The lower head of our pipette comes off for autoclaving, and this union nut holds it on. Users undo it by gloved hand, in at most five turns. It stays on the head at 121 °C for 20 minutes and is also wiped with ethanol.

Heights are from the handle's lower edge, positive upward:
- handle: male thread M18 × 1 from −6 to −1, then a Ø19.6 flange up to 0
- head: Ø14 stem with a Ø16.6 rim, −7.3 to −6, pressed against the thread's end
- slip washer under the rim: Ø16.8 outside, Ø14.2 inside, −8.5 to −7.3
- top of the head's shroud: −10.3.

The nut must clamp the rim with about 140 N, let the stem turn inside it under that load, and keep at least 0.5 mm of further tightening in hand. An outer tip can push up with 25 N, 31.5 mm off the axis. The handle above is Ø23. Make 5,000 a year.

Steam, ethanol and a hand-tightened thread point to PVDF. The nut is moulded, its thread formed on a core that unscrews.

Inside, a 1.5 mm floor carries the washer and pulls the rim up. The clamp load bends the floor where it joins the wall: 140 N × 1.3 mm over 56.5 × 1.5²/6 mm³ is about 9 MPa, modest for PVDF. The floor's Ø14.3 hole clears the stem by 0.15 mm a side. The clamp resists rocking with 140 × 8.3 = 1,160 N·mm, against 25 × 31.5 = 790 from an outer tip.

The nut is 9 mm high, from −10 to −1, so it clears the shroud by 0.3 mm. About 4.4 mm of thread engages, hence under five turns. Its mouth is opened to Ø20 for 0.6 mm, so it can climb over the Ø19.6 flange when it needs tightening further.

The outside is about Ø22, close to the handle's width, with ten tapered ribs for grip. The ribs are cones sunk into the wall, and their inner sides reach to 9.9 mm from the axis, 0.1 mm inside the edge of the Ø20 mouth. The mouth is therefore cut after the ribs are joined on: a core that unscrews could not form bumps there.

The part in CadQuery (millimetres):

```python
"""Collar. Z = 0 is its lower face, 10 mm below the handle's lower edge; +Z points up to the handle."""

import cadquery as cq

PLAY = 0.2
WALL = 1.5
STEM = 14
COLLAR = 22
COLLAR_HEIGHT = 9
THREAD = 18
TAKE_UP = 0.6
FRAME_FLANGE = 19.6


def turned(*points):
    """A round body about Z from its (radius, height) outline."""
    return cq.Workplane("XZ").polyline(points).close().revolve(360, (0, 0), (0, 1))


r = COLLAR / 2
mouth = FRAME_FLANGE / 2 + PLAY

# a union nut: it clamps the stem's rim to the handle
collar = turned(
    (STEM / 2 + 0.15, 0),
    (r - 0.4, 0),
    (r - 0.1, 0.3),
    (r + 0.1, COLLAR_HEIGHT),
    (THREAD / 2, COLLAR_HEIGHT),
    (THREAD / 2, WALL),
    (STEM / 2 + 0.15, WALL),
)

# grip ribs
rib = cq.Solid.makeCone(0.2, 0.7, COLLAR_HEIGHT - 2)
ribs = (
    cq.Workplane("XY", origin=(0, 0, 2))
    .polarArray(r - 0.4, 0, 360, 10)
    .eachpoint(lambda loc: rib.moved(loc), useLocalCoordinates=True)
)

# the mouth clears the handle's flange; it is cut last, so that no rib stands in it
opening = cq.Workplane("XY", origin=(0, 0, COLLAR_HEIGHT - TAKE_UP)).circle(mouth).extrude(TAKE_UP + 1)

result = collar.union(ribs).cut(opening)
```
